- One of four posts that hold a drone's top plate above its frame.
- Datum: the post's lower end. The frame plate's face is at 0 and the top plate's underside at 28 mm. Both plates are phenolic laminate.
- From below, an M3 screw on the axis reaches 9 mm into the post. It also clamps an arm, so it is pulled tight. Its hole in the plate is 3.2 mm with a 0.3 mm chamfer at the face.
- From above, an M3 screw reaches 6 mm into the post.
- The top plate ends about 4 mm outside the post's axis here, and the post must stay beneath it.
- The four share 60 N of downward load in a hard climb, and take knocks in crashes.
- 4,000 a year, and every gram counts.

The 15 N on each post is nothing for aluminium. What matters is how the tight screw presses the post into laminate. A plain 5 mm post with a 0.3 mm edge chamfer would touch the chamfered hole's surround on only about 4 mm². A 6.5 mm collar at each end raises that to 16 mm² and still stays under the top plate.

Between the collars the post drops to 5 mm to save weight. Each collar is 5.5 mm long and runs into the post by a 45° cone, which an ordinary turning tool cuts.

I turn it from 6061-T6 bar. Both ends are tapped M3 for 10 mm, which takes the 9 mm screw with 1 mm to spare, and drilled 12.5 mm deep for the tap's point. That leaves 3 mm solid in the middle. The ends are alike, so it can't be fitted upside down.

The model, in OpenSCAD:

```openscad
// Stepped standoff.

$fn = 96;

M3 = 3;
M3_CORE = 2.5;
STANDOFF_L = 28;
STANDOFF_D = 5;
COLLAR_D = 6.5;
COLLAR_L = 5.5;
STANDOFF_EDGE = 0.3;
STANDOFF_THREAD = 10;
STANDOFF_DRILL = 12.5;
eps = 0.01;

length = STANDOFF_L;
end_d = COLLAR_D;

r = end_d / 2;
e = STANDOFF_EDGE;
step = (end_d - STANDOFF_D) / 2;

// Outline of one end, from points (radius, z).
half = [
    [r - e, 0],
    [r, e],
    [r, COLLAR_L],
    [STANDOFF_D / 2, COLLAR_L + step]
];

module post() {
    rotate_extrude()
        polygon(concat(
            [[0, 0]],
            half,
            [for (i = [len(half) - 1 : -1 : 0]) [half[i][0], length - half[i][1]]],
            [[0, length]]
        ));
}

// Threaded hole with its core drilled deeper, going up from z = 0.
module end_hole() {
    translate([0, 0, -eps]) {
        cylinder(d = M3, h = STANDOFF_THREAD + eps);
        cylinder(d = M3_CORE, h = STANDOFF_DRILL + eps);
    }
}

difference() {
    post();
    end_hole();
    translate([0, 0, length])
        mirror([0, 0, 1])
            end_hole();
}
```
